Halfway along each side of a pallet shuttle, a level guide roller runs against the rack. This part carries the roller from below; a thinner plate holds it from above.

Measured from the roller's axis and its lower sleeve face, in mm:
- The side plate's outer face is 38 inboard. The plate is 10 thick, with an opening 72.2 long that starts 8.1 below the sleeve face and also takes the upper plate.
- The roller is 72 across. The rack's guide face passes 36 to 42 from the axis, so nothing may reach beyond the roller.
- An M8 x 40 screw comes down through the upper plate and the sleeves, and clamps them here. Its tip ends 8 below the sleeve face.
- The roller may be pushed inward with 1 kN.
- Yearly need: 400, for cold stores and ordinary halls.

The screw needs a thread under the roller, and the 8 mm that it reaches is too little for a plate and a nut. An 8 mm plate of S355 gives an M8 thread one diameter of engagement, and the 40 mm screw then ends flush with its underside.

The outline is cut by laser. It is 82 wide at the side plate, for a long weld, and narrows to a rounded nose 17 from the axis. That is well inside the roller's 36 mm radius, so the rack touches only the roller.

A tenon 72 wide passes through the side plate and ends flush with its far face. It locates the plate along the wall. The opening leaves it free upward, so both plates are welded while screwed to a gauge 27 high, like the two sleeves. The roller's push runs in the plate's own plane into the weld and the 5 mm shoulders beside the tenon, where 1 kN is a small load. The plate is tumbled, because hands meet its edges.

CAD program (build123d, mm):

```python
"""Lower middle roller plate, drawn about the roller's axis, +x outward. z = 0 is its underside; the sleeve stands on its top, at z = 8."""

from build123d import *

CLEAR = {3: 3.4, 4: 4.5, 5: 5.5, 6: 6.6, 8: 9, 10: 11, 12: 13.5}
PLATE_T = 10
WALL_X = 443
WALL_OUT = WALL_X + PLATE_T
BULKHEAD_Y = 503
BULKHEAD_OUT = BULKHEAD_Y + PLATE_T
TENONS = {  # from and to, along the edge that carries it
    "member": (114, 134), "bulkhead": (104, 134), "end plate": (96, 132), "lift web": (100, 120), "pin guide": (229, 259), "rib": (82, 108), "strut": (96, 112),
    "switch bracket": (76, 104), "torque lug": (42, 66), "bridge": (165, 200), "side web": (30, 60), "cap plate": (580, 604), "sill": (324, 364), "roller plate": (-36, 36)}
ROLLER_X = 491
ROLLER_Y = 546
TOP_PLATE_T = 4
LOW_PLATE_T = 8
RAIL_SENSOR_AT = (467, 553)
RAIL_SENSOR_SCREWS = [(-12, -17), (-12, 17)]


def outline(*corners):
    """A closed outline through (x, y) or (x, y, corner radius)."""
    with BuildSketch(mode=Mode.PRIVATE) as sketch:
        points = [c[:2] for c in corners]
        clockwise = sum(a[0] * b[1] - a[1] * b[0] for a, b in zip(points, points[1:] + points[:1])) < 0
        Polygon(*(points[::-1] if clockwise else points), align=None)
        for x, y, radius in (c for c in corners if len(c) == 3):
            fillet(sketch.vertices().sort_by_distance((x, y, 0))[0], radius)
    return sketch.sketch


def window(x0, x1, y0, y1, radius=0):
    return outline(*((x, y, radius) if radius else (x, y) for x, y in ((x0, y0), (x1, y0), (x1, y1), (x0, y1))))


def tenon(name, edge, way, length=PLATE_T):
    """Stands on an upright edge, and ends flush with the far face of the plate that it enters."""
    return window(edge, edge + way * length, *TENONS[name])


corner = False
lower = True

wall = WALL_OUT - ROLLER_X
with BuildPart() as plate:
    with BuildSketch():
        if not corner:
            nose, half, corner = (17, 14, 16) if lower else (27, 23, 26)
            add([outline((wall, -41), (nose, -half, corner), (nose, half, corner), (wall, 41)), tenon("roller plate", wall, -1)])
        elif lower:
            add(outline((wall, -56), (wall + 8, -56, 3), (wall + 14, -33, 6), (26, -33, 22), (26, 37, 26), (wall - PLATE_T, 37, 2), (wall - PLATE_T, BULKHEAD_OUT - ROLLER_Y), (wall, BULKHEAD_OUT - ROLLER_Y)))
            with Locations(*((RAIL_SENSOR_AT[0] + u - ROLLER_X, RAIL_SENSOR_AT[1] + v - ROLLER_Y) for u, v in RAIL_SENSOR_SCREWS)):
                Circle(4 / 2, mode=Mode.SUBTRACT)
        else:
            add(outline((wall, -32), (26, -32, 25), (26, 29, 25), (wall + 12, 29, 12), (wall + 12, -4, 5), (wall, -10)))
        Circle(8 / 2 if lower else CLEAR[8] / 2, mode=Mode.SUBTRACT)
    extrude(amount=LOW_PLATE_T if lower else TOP_PLATE_T)

result = plate.part
```
